- Clamps a pump motor's brass neck to the ABS lid it passes through.
- Datum: the lid's top face, on the neck's axis.
- Neck: M32 x 1.5 outside thread, up to 12.5 above the datum.
- Lid under the nut: 4.5 thick, but only 2.5 within a 38.6 circle, where an O-ring recess lies underneath. Outside that circle a 54 mm metal flange backs the lid.
- Tightened by spanner to 8 N m, once, and removed only for repair.
- Three legs of a propeller ring stand around it; their inner faces are 33 from the axis.
- Always in chlorinated pool water.
- 20,000 needed each year.

At 8 N m the clamp force is about 8 / (0.2 × 0.032) = 1,250 N. ABS creeps, so the force must be spread, and it must miss the thin roof over the O-ring.

The underside is therefore relieved by 0.4 inside a 39.5 circle. The nut bears from there out to 47, on about 510 mm² and with the flange directly below: 2.5 MPa.

I cut it from brass hexagon, 47.625 across flats, a stock inch size. Brass on the brass neck adds no galvanic couple. The bar is sawn, then bored, threaded and faced square to the thread, so the ring bears all round. At 5.5 thick it keeps 4.5 mm of full thread. Its corners reach 27.5 from the axis, which clears the legs by more than 5. Both faces have 15 degree corner chamfers.

The part in CadQuery (millimetres):

```python
"""Nose nut."""

from math import cos, radians, tan
import cadquery as cq

NOSE_THREAD = 32
NUT_AF = 47.625
NUT_T = 5.5
NUT_CHAMFER = 15
NUT_RELIEF_D, NUT_RELIEF = 39.5, 0.4  # the nut bears only outside the gland, over the flange


def rise(run, angle):
    return run * tan(radians(angle))


corner, land, r = NUT_AF / 2 / cos(radians(30)) + 0.5, NUT_AF / 2 - 0.3, NOSE_THREAD / 2
drop = rise(corner - land, NUT_CHAMFER)
turned = (
    cq.Workplane("XZ")
    .polyline([(NUT_RELIEF_D / 2, 0), (land, 0), (corner, drop), (corner, NUT_T - drop), (land, NUT_T), (r + 0.3, NUT_T), (r, NUT_T - 0.3),
               (r, NUT_RELIEF + 0.3), (r + 0.3, NUT_RELIEF), (NUT_RELIEF_D / 2 - NUT_RELIEF, NUT_RELIEF)])
    .close()
    .revolve(360, (0, 0, 0), (0, 1, 0))
)
nut = cq.Workplane("XY").polygon(6, NUT_AF / cos(radians(30))).extrude(NUT_T).intersect(turned)

result = nut
```
